Please design the panel that closes the long side of a field robot's body, one piece for both sides if possible.

Measure from the lower front corner. The frame is 510 long and 240 high. A 20 mm slotted rail runs along the top, its slot 230 up. A 20 mm slotted post stands at each end, its slot 10 from the end, from 0 to 220 up. At 10 up, the head of an M5 screw sits in each post's slot. There is no rail along the bottom. The slots take M5 nuts about 12 long. Front and rear panels end flush with your outer face.

On one side a cable duct hangs inside on M3 screws, 197 up and 237, 265 and 398 along.

It meets mud, stones and hands, should be yellow, and may weigh 0.75 kg. Two a year.

The frame sets the outline, 510 x 240 mm. Its weight limit sets the thickness: 1.9 mm of 5052 sheet weighs 51 x 24 x 0.19 x 2.68 = 0.62 kg, while 3 mm would come to almost 1 kg. As the lower edge has no rail, I don't go thinner.

Laser cutting makes outline and holes in one go. The edges are then broken by 0.3 mm, so that hands are safe and the yellow paint holds there.

Four 5.5 mm holes take the fixing screws. The upper two lie on the top rail's slot, 13 mm from the ends. The lower two sit on the posts at 32 mm, where a slot nut clears the screw head at 10.

Three 3.4 mm holes for the duct are cut in every panel, so one flat piece serves both sides. On the side without a duct, M3 x 8 screws with nuts close them against mud. The panel has no other holes, as any that holds nothing would only let mud and water in.

CAD program (build123d, mm):

```python
"""Side panel. The origin is the middle of the lower edge, 255 mm behind the lower front corner; x runs to the rear and y up."""

from build123d import *

PANEL = 1.9
CLEAR = {3: 3.4, 4: 4.5, 5: 5.5, 6: 6.6, 8: 9}
SIDES = (1, -1)
RAIL = 20
FRAME_L = 510
BODY_H = 240
POST_Y = (FRAME_L - RAIL) / 2
SIDE_SCREWS = [(a * y, z) for a in SIDES for y, z in ((242, BODY_H - RAIL / 2), (POST_Y, 32))]
DUCT_Z = 197
DUCT_SCREWS = (-18, 10, 143)  # on the side without a duct, screws and nuts close these holes


def holes(points, d):
    with Locations(*points):
        Circle(d / 2, mode=Mode.SUBTRACT)


def panel_blank(width):
    with Locations((0, BODY_H / 2)):
        RectangleRounded(width, BODY_H, 1)


with BuildPart() as panel:
    with BuildSketch():
        panel_blank(FRAME_L)
        holes(SIDE_SCREWS, CLEAR[5])
        holes([(y, DUCT_Z) for y in DUCT_SCREWS], CLEAR[3])
    extrude(amount=PANEL)

result = panel.part
```
